This part carries a robotic camera head on its support and holds the pan axis's stationary shaft. Heights are from the mounting face, positions from the pan axis.

- Support below: a central 3/8-16 UNC screw, or four M5 on a 100 mm square. Stay within a 190 mm circle.
- Shaft above: flat Ø50 face at 17 mm, with a Ø15.97 spigot reaching 2 mm down. It has eight M5 threads, 10.8 mm deep, on Ø32, the first at 22.5°. A Ø4 dowel, 20 mm to the rear, stands out 3.5 mm.
- A Ø78 neck turns round the shaft, its lower end at 17.5 mm. The arm sweeps past at 50 mm.
- A bubble level, Ø15 × 6, must face up and be readable past the arm.
- Load: 260 N down, 21 N m about the axis and about 20 N m overturning.
- Dripping water must be kept from the shaft's seal and drain to the rear.
- 150 a year.

Nearly every surface is round about the pan axis, so I turn it from a 6061-T6 slug, then pocket and drill it.

The Ø168 × 8 disc takes the four support screws clear of the Ø90 collar. The collar rises to 22 mm round a Ø79 recess whose floor is the shaft's seat at 17 mm. The turning neck thus dips into the recess with 0.5 mm round it, and drips have no straight way in. Two Ø3 drains and a gutter underneath lead water to the rear.

Eight M5 × 20 screws come from below, with heads sunk 6 mm. That leaves 11 mm under each head and 9 mm of thread in the shaft. The central 3/8-16 thread is 14 mm long. Between the screws and the collar's wall, a ring-shaped pocket 12 mm deep saves mass and leaves a 5 mm roof. The level lies in a 6 mm pocket, flush with the disc.

CAD program (FreeCAD, mm):

```python
"""Base flange."""

import math
import FreeCAD as App
import Part
from FreeCAD import Vector

FLANGE_D, FLANGE_T = 168, 8
COLLAR_D, COLLAR_TOP = 90, 22
HUB_D = 78
CLEAR = {2: 2.4, 2.5: 2.9, 3: 3.4, 4: 4.5, 5: 5.5, 6: 6.6}  # ISO 273 medium
THREE_EIGHTHS = 9.525
DRILL_POINT = 140
REAM_STOCK, REAM_RUNOUT = 0.2, 0.7
SLIP = 0.02
LEAD = 0.5


def ring(d, count, start=0):
    """Places on a bolt circle."""
    return [(d / 2 * math.cos(a), d / 2 * math.sin(a)) for a in (math.radians(start + 360 * k / count) for k in range(count))]


def grid(xs, ys):
    return [(x, y) for x in xs for y in ys]


def both(v):
    return -v, v


RECESS_D, RECESS = HUB_D + 1, 5  # the turning neck dips into it, with a gap all round
SPIGOT_D, SPIGOT_L = 16, 2  # the shaft's spigot centres the flange
OUT_HOLES = ring(32, 8, 22.5)
CLOCK_R = 20
CLOCK_D = 4
CLOCK_L = 8
FLANGE_EDGE, FLANGE_HOLES, FLANGE_HOLE_D = 2, grid(both(50), both(50)), 5.5
BASE_BORE_D, BASE_BORE = 10, 6  # counterbores underneath
BASE_POCKET, BASE_POCKET_DEPTH = (48, 80), 12
DRAINS, DRAIN_D, GUTTER_W, GUTTER = grid([0], both(35)), 3, 4, 1.5  # let drips out of the recess and away to the rear
LEVEL_X, LEVEL_D, LEVEL_T, LEVEL_PLAY = -63, 15, 6, 0.2


def section(*corners):
    """Half section for a revolve about z, from corners (diameter, z) or (diameter, z, chamfer); a negative chamfer is a radius.

    Chamfered and rounded corners are square; the last corner is sharp."""
    points = [Vector(c[0] / 2, 0, c[1]) for c in corners]
    edges = []
    last = points[-1]
    for i, c in enumerate(corners):
        p = points[i]
        if len(c) == 2:
            edges.append(Part.LineSegment(last, p).toShape())
            last = p
            continue
        size = abs(c[2])
        a = (points[i - 1] - p).normalize() * size
        b = (points[(i + 1) % len(points)] - p).normalize() * size
        edges.append(Part.LineSegment(last, p + a).toShape())
        if c[2] > 0:
            edges.append(Part.LineSegment(p + a, p + b).toShape())
        else:
            edges.append(Part.Arc(p + a, p + (a + b) * (1 - math.sqrt(0.5)), p + b).toShape())
        last = p + b
    return Part.Face(Part.Wire(edges))


def turned(*corners):
    return section(*corners).revolve(Vector(0, 0, 0), Vector(0, 0, 1), 360)


def drilling(d, depth, core, past):
    """The room of a blind hole: d to its depth, then the drill's core and point."""
    point = core / 2 / math.tan(math.radians(DRILL_POINT / 2))
    return turned((0, 0), (d, 0), (d, -depth), (core, -depth), (core, -depth - past), (0, -depth - past - point))


def reamed(d, depth):
    return drilling(d, depth, d - REAM_STOCK, REAM_RUNOUT)


def bored(places, z, d, depth, down=True):
    """Holes with their mouths on a level; they run down from it, or up."""
    return [Part.makeCylinder(d / 2, depth, Vector(x, y, z - depth if down else z)) for x, y in places]


floor = COLLAR_TOP - RECESS
flange = turned((THREE_EIGHTHS, 0), (FLANGE_D, 0, LEAD), (FLANGE_D, FLANGE_T, -FLANGE_EDGE), (COLLAR_D, FLANGE_T, -FLANGE_EDGE), (COLLAR_D, COLLAR_TOP, -FLANGE_EDGE),
                (RECESS_D, COLLAR_TOP, LEAD), (RECESS_D, floor), (SPIGOT_D, floor, LEAD), (SPIGOT_D, floor - SPIGOT_L - 1), (THREE_EIGHTHS, floor - SPIGOT_L - 1))  # 3/8-16 UNC for a tripod half ball

pocket = Part.makeCylinder(BASE_POCKET[1] / 2, BASE_POCKET_DEPTH)
pocket = pocket.cut(Part.makeCylinder(BASE_POCKET[0] / 2, BASE_POCKET_DEPTH))
flange = flange.cut(pocket)
flange = flange.cut(Part.makeBox(GUTTER_W, FLANGE_D / 2, GUTTER, Vector(-GUTTER_W / 2, DRAINS[1][1], 0)))

holes = bored(DRAINS, floor, DRAIN_D, floor - BASE_POCKET_DEPTH)
holes += bored(FLANGE_HOLES, FLANGE_T, FLANGE_HOLE_D, FLANGE_T)
holes += bored(OUT_HOLES, 0, CLEAR[5], floor, down=False)
holes += bored(OUT_HOLES, 0, BASE_BORE_D, BASE_BORE, down=False)
holes.append(reamed(CLOCK_D + SLIP, CLOCK_L / 2).translated(Vector(0, CLOCK_R, floor)))
holes += bored([(LEVEL_X, 0)], FLANGE_T, LEVEL_D + LEVEL_PLAY, LEVEL_T)
for hole in holes:
    flange = flange.cut(hole)

result = flange
Part.show(result)
```
